We need the piece that keeps neighbouring balls apart in a slewing ring. The ring has 36 steel balls of 10 mm on a 158 mm circle, with one spacer in each gap, so ball centres stand 13.77 mm apart in a straight line. The balls run in a groove about 10 mm across, and the spacer must not rub on it. Balls and spacers all enter through a 12 mm radial hole, and the row must push together by at least 3 mm so that the last ball goes in. Movement is slow, up to 62°/s and 138° each way, in grease at room temperature. The spacer carries no vehicle load, only the push of one ball on the next. We use 21,600 a year.

At 21,600 a year, a small part that only rubs on steel balls in grease suits injection-moulded PA6.

The gap between two balls is 13.77 - 10 = 3.77 mm. A plain disc that thin could tip, so the spacer is 6 mm long with a hollow in each end that reaches round the ball. The hollows have a radius of 5.05 mm against the ball's 5. That leaves about 0.05 mm at each face, or some 3.8 mm round the whole row. The last ball needs 3 mm, so at these sizes it goes in, but with only 0.8 / 36 = 0.02 mm to spare on each spacer's thickness between the hollows. Moulded PA6 can easily be 0.05 mm out and swells as it takes up moisture, and spacers from one mould all err the same way: 36 x 0.05 = 1.8 mm would leave 2 mm and shut the last ball out. Before the series is made, the mould must therefore be trimmed, on spacers that have taken up moisture from the air, until a full row has about 3.8 mm of play and never less than 3 mm.

The outside is 8 mm, at least 0.7 mm clear of the groove all round. The inner side is the closest, as the spacer sits on the straight line between two balls, 0.3 mm inside their circle. The outside falls to 7.8 mm at both ends, which gives draft from a parting line in the middle. A 3 mm hole runs through, so grease passes from ball to ball.

The part in CadQuery (millimetres):

```python
"""Ball spacer."""

import math
import cadquery as cq

BALL_CIRCLE = 158
BALLS = 36
SPACER_D, SPACER_L, SPACER_HOLE, SPACER_CUP = 8, 6, 3, 5.05

to_ball = BALL_CIRCLE / 2 * math.sin(math.pi / BALLS)
spacer = (
    cq.Workplane("XZ")
    .polyline([
        (SPACER_HOLE / 2, -SPACER_L / 2),
        (SPACER_D / 2 - 0.1, -SPACER_L / 2),
        (SPACER_D / 2, 0),
        (SPACER_D / 2 - 0.1, SPACER_L / 2),
        (SPACER_HOLE / 2, SPACER_L / 2),
    ])
    .close()
    .revolve(360, (0, 0), (0, 1))
    .cut(cq.Workplane("XY", origin=(0, 0, -to_ball)).sphere(SPACER_CUP))
    .cut(cq.Workplane("XY", origin=(0, 0, to_ball)).sphere(SPACER_CUP))
)

result = spacer
```
